A yarn winder's head turns on one fixed vertical post; please design it. Take z = 0 at the underside of the turning rotor.

The plastic pillar that holds the post is 11 mm across, ends at z = -1.5 and can take up to 18 mm of it. It is moulded round the post. The rotor is 20 mm high with a 6.15 mm bore, is made of nylon that swells a little, and turns at up to 380 rev/min. Above it a pinion, 5 mm high, must stand still with its underside at z = 22.35. Its bore is 6.1 mm round with two flats 5.1 mm apart. Rotor and pinion are each kept by a DIN 6799 size 5 clip, 0.7 mm thick. A bobbin passes over the post, so stay below z = 32.

Worst load: 20 N sideways, 127 mm above z = 0. Dry indoor use, 100,000 a year.

The bores ask for a 6 mm post, and bending allows it. 20 N acts 128 mm above the pillar, and on a 6 mm round (21.2 mm³) that makes 121 MPa, well inside what cold-headed low-carbon steel bears. Heading also suits the volume: collar and flats are formed without cutting, the clip grooves are rolled, and zinc plating keeps off rust.

A 10 mm collar, 1.5 mm high, fills the space between pillar and rotor. It carries the rotor's weight and keeps the post from being pushed in. The foot uses the full 18 mm of the pillar. On a smooth foot, only the plastic's grip would keep the post from turning under the pinion's load or being pulled out. So the foot has a rolled diamond knurl of 0.8 mm pitch from z = -17.5 to z = -5.5, into which the pillar's plastic flows. Rolling raises the tips to 6.4 mm across, which leaves 2.3 mm of plastic round them, and sinks the grooves to 5.8 mm. Even the whole bending moment at the pillar's top would make only 134 MPa there.

The first clip groove starts at 20.4 mm, which leaves the nylon rotor 0.4 mm to swell and run. At 22.35 mm the round shank changes to two flats 5 mm apart, and the shoulder there seats the pinion. The second groove leaves the pinion 0.2 mm of play. Above it a 1.2 mm land backs the clip, so the post ends at 29.5 mm.

CAD program (CadQuery, mm):

```python
"""Post."""

import cadquery as cq

ROD = 6  # the post's diameter
END_PLAY = 0.2
COLLAR_D, COLLAR_H, POST_DEPTH, FIXED_H = 10, 1.5, 18, 5
GROOVE_D = 5
GROOVE_W = 0.75
GROOVE_LAND = 1.2
ROTOR_H = 20
GROOVE_Z = ROTOR_H + 2 * END_PLAY  # nylon swells
SHOULDER_Z, FLATS = GROOVE_Z + GROOVE_W + GROOVE_LAND, 5  # the fixed pinion's seat, with two flats
TOP_GROOVE_Z = SHOULDER_Z + FIXED_H + END_PLAY
POST_TOP = TOP_GROOVE_Z + GROOVE_W + GROOVE_LAND
KNURL_Z, KNURL_L, KNURL_D, KNURL_ROOT_D = -17.5, 12, 6.4, 5.8  # rolled on the 6 mm foot, for the pillar's plastic to grip
KNURL_TEETH, KNURL_ROWS = 20, 15  # diamonds round the foot, and half diamonds along it: 0.8 mm pitch


def level(z):
    return cq.Workplane("XY", origin=(0, 0, z))


def post_tip(z0, z1):
    """The post's tip, round with two flats."""
    flats = level(z0).rect(COLLAR_D, FLATS).extrude(z1 - z0)
    return level(z0).circle(ROD / 2).extrude(z1 - z0).intersect(flats)


def ring(z, outside, inside, height):
    return level(z).circle(outside / 2).circle(inside / 2).extrude(height)


def clip_groove(z):
    return ring(z, COLLAR_D, GROOVE_D, GROOVE_W)


def knurl():
    """The foot's knurled length. Each diamond is a low pyramid, and both ends run out at the root."""

    def point(i, j):
        tip = (i + j) % 2 == 1 and 0 < j < KNURL_ROWS
        r = (KNURL_D if tip else KNURL_ROOT_D) / 2
        turned = cq.Plane.XY().rotated((0, 0, 180 * i / KNURL_TEETH))
        return turned.toWorldCoords((r, 0, KNURL_Z + KNURL_L * j / KNURL_ROWS))

    facets = [[point(i, j) for i in range(2 * KNURL_TEETH)] for j in (0, KNURL_ROWS)]  # the two ends
    for i in range(2 * KNURL_TEETH):
        for j in range(KNURL_ROWS):
            a, b, c, d = point(i, j), point(i + 1, j), point(i + 1, j + 1), point(i, j + 1)
            facets += [[a, b, c], [a, c, d]] if (i + j) % 2 == 0 else [[a, b, d], [b, c, d]]  # parted along the groove
    wires = [cq.Wire.assembleEdges([cq.Edge.makeLine(p, q) for p, q in zip(f, f[1:] + f[:1])]) for f in facets]
    return cq.Solid.makeSolid(cq.Shell.makeShell([cq.Face.makeFromWires(w) for w in wires]))


post = (
    level(-COLLAR_H - POST_DEPTH)
    .circle(ROD / 2)
    .extrude(POST_DEPTH + COLLAR_H + SHOULDER_Z)
    .union(post_tip(SHOULDER_Z, POST_TOP))
    .faces(">Z")
    .edges("%CIRCLE")
    .chamfer(0.4)
    .union(level(-COLLAR_H).circle(COLLAR_D / 2).extrude(COLLAR_H))
    .cut(clip_groove(GROOVE_Z))
    .cut(clip_groove(TOP_GROOVE_Z))
    .cut(level(KNURL_Z).circle(COLLAR_D / 2).extrude(KNURL_L))  # the knurled length takes this place
    .union(knurl())
)

result = post
```
